On a spraying drone, each of eight round arms, 25.4 mm across, is held at two places 72 mm apart between two flat hub plates, and this part does the holding at each place. The plates are 1.9 mm thick with 32 mm between them, the arm's axis lies midway, and each plate has two 3.4 mm holes 16.5 mm either side of that axis; the plates narrow to about 54 mm at the outer place. Full thrust puts up to 450 N up or down on the part, the arm must neither slide nor turn (at the inner place its top wall has a 3.1 mm locating hole), spray reaches everything, and 960 are needed a year.

The part has to fill the gap between the plates and grip the tube, so it is one block, 42 x 32 x 12 mm, milled from 6061. Profile, 25.5 mm bore and slit are all cut along the arm's axis in one setting.

The 3.5 mm slit opens one side only, so the other side acts as the hinge. Both screw holes are 3.4 mm clear from the top down to the slit and tapped M3 below it. A long screw through the upper plate therefore fixes the plate and, on the slit side, draws the block shut on the arm. A short screw from below uses the same thread.

About 2 mm of metal stays between bore and screw hole. A tapped M3 hole in the top takes a set screw that enters the arm's hole. The bore is chamfered 0.4 mm at one end for the tube. On the full tube width, 450 N is only 1.5 MPa.

CAD program (OpenSCAD, mm):

```openscad
/* Root clamp. A block between the hub plates, which gives them the arm's moment as push and pull. Its holes are tapped below the slit: short screws fix it
to the lower plate, long ones come through the upper plate, and the one across the slit draws it shut on the arm. */

$fn = 96;

CLEAR = 3.4;  // clearance drill, M3
POINT = 0.3;  // a drill's point, in diameters
LEAD_IN = 0.4;
ARM_BORE = 25.5;
HUB_GAP = 32;
CLAMP_W = 42;
CLAMP_T = 12;
CLAMP_BOLT = 16.5;
CLAMP_SLIT = 3.5;
CLAMP_FILLET = 1.5;
eps = 0.01;

module profile() {
    difference() {
        offset(r = CLAMP_FILLET)
            square([CLAMP_W - 2 * CLAMP_FILLET, HUB_GAP - 2 * CLAMP_FILLET], center = true);
        circle(d = ARM_BORE);
        translate([0, -CLAMP_SLIT / 2])
            square([CLAMP_W, CLAMP_SLIT]);
    }
}

// tapped M3 right through, opened to clearance from the top down to the slit
module bolt_hole() {
    depth = (HUB_GAP + CLAMP_SLIT) / 2 - POINT * CLEAR;
    cylinder(d = 3, h = HUB_GAP + 2 * eps, center = true);
    translate([0, 0, HUB_GAP / 2 - depth])
        cylinder(d = CLEAR, h = depth + eps);
}

difference() {
    rotate([90, 0, 90])
        difference() {
            linear_extrude(CLAMP_T, center = true)
                profile();
            // lead-in for the arm
            translate([0, 0, CLAMP_T / 2 - LEAD_IN - eps])
                cylinder(r1 = ARM_BORE / 2 - eps, r2 = ARM_BORE / 2 + LEAD_IN + eps, h = LEAD_IN + 2 * eps);
        }
    for (y = [CLAMP_BOLT, -CLAMP_BOLT])
        translate([0, y, 0])
            bolt_hole();
    cylinder(d = 3, h = HUB_GAP);  // tapped M3, for the set screw that enters the arm's hole
}
```
